- One of a pair of runners on which the upper run of a plastic energy chain slides where no lower run lies beneath it.
- They lie in a steel trough, 154 mm wide inside and 107 mm deep.
- Datum: the trough's open end, at floor level.
- The chain's fixed end begins 5,198 mm from the datum, with a screw tongue 50 mm long and 6 mm high. From the first link on, at 5,248 mm, the upper run rides on the lower run, whose top is 53 mm above the floor.
- Chain: 150 mm wide, in links of 90 mm pitch, central in the trough.
- Motion: up to 0.5 m/s, two shifts a day, in grinding dust.
- Load: about 60 N per metre on the pair.
- Quantity: 120 a year.

The chain should notice no step when it passes from runner to lower run, so the bar's top belongs at 53 mm. The bar is one length of 5,190 mm, which stops 8 mm short of the chain's fixed end. That leaves 58 mm open before the first link of the lower run, or 61 mm from where the bar's top begins to round off, which the upper run's 90 mm links bridge. A joint on the way would give the links an edge to catch.

Bright stainless flat bar suits a sliding face: paint would wear off, and bare steel would rust and file the plastic. At 40 mm wide, against the trough's wall, each bar carries 38 mm of the chain's edge. The pair leaves 74 mm open between them, through which grit can fall. With 30 N per metre on each bar, 6 mm is ample and stays straight while it is welded. The bar is sawn, with no holes. The links slide over both of its ends, where a square top edge would catch them just as a joint would, so both of these edges are rounded to a radius of 3 mm after sawing.

The part in build123d (millimetres):

```python
"""Glide bar. x runs from the trough's open end; y = 0 is the bar's middle, and z = 0 its underside, 47 mm above the trough's floor."""

from build123d import *

CENTRE = [(0, 0)]


def pair(middle, span):
    return middle - span / 2, middle + span / 2


def shifted(points, origins):
    return [(x + u, y + v) for u, v in origins for x, y in points]


def size(span):
    return span[1] - span[0]


GLIDE_BAR = (5190, 40, 6)  # the chain's upper run rides on two of these beyond its fixed end
GLIDE_END_R = 3  # on the top edge at each end, so that the links don't catch
XY = Plane.XY
CUT = Mode.SUBTRACT


def rod(d, z0, z1, points=CENTRE, plane=XY, mode=Mode.ADD):
    with Locations(*[plane.location * Pos(x, y, (z0 + z1) / 2) for x, y in points]):
        Cylinder(d / 2, abs(z1 - z0), mode=mode)


def bore(d, z0, z1, points=CENTRE, plane=XY):
    rod(d, z0, z1, points, plane, CUT)


def slab(xs, ys, zs, r=0, plane=XY, mode=Mode.ADD, points=CENTRE, taper=0):
    """A block between two values on each axis of the plane, its upright edges rounded by r."""
    with BuildSketch(plane.offset(zs[0])) as outline:
        with Locations(*shifted(points, [(sum(xs) / 2, sum(ys) / 2)])):
            RectangleRounded(size(xs), size(ys), r) if r else Rectangle(size(xs), size(ys))
    extrude(outline.sketch, amount=size(zs), taper=taper, mode=mode)


def prism(corners, zs, r=0, plane=XY, mode=Mode.ADD):
    with BuildSketch(plane.offset(zs[0])) as outline:
        Polygon(*corners, align=None)
        if r:
            fillet(outline.vertices(), r)
    extrude(outline.sketch, amount=size(zs), dir=plane.z_dir, mode=mode)


def plate(outline, t, *holes, r=0):
    """A flat piece on z = 0: a rectangle (xs, ys) or a list of corners, with (diameter, points) holes."""
    with BuildPart() as piece:
        slab(*outline, (0, t), r) if len(outline) == 2 else prism(outline, (0, t), r)
        for d, points in holes:
            bore(d, 0, t, points)
    return piece.part


length, w, t = GLIDE_BAR

with BuildPart() as bar:
    add(plate(((0, length), pair(0, w)), t))
    fillet(bar.faces().sort_by(Axis.Z)[-1].edges().filter_by(Axis.Y), GLIDE_END_R)

result = bar.part
```
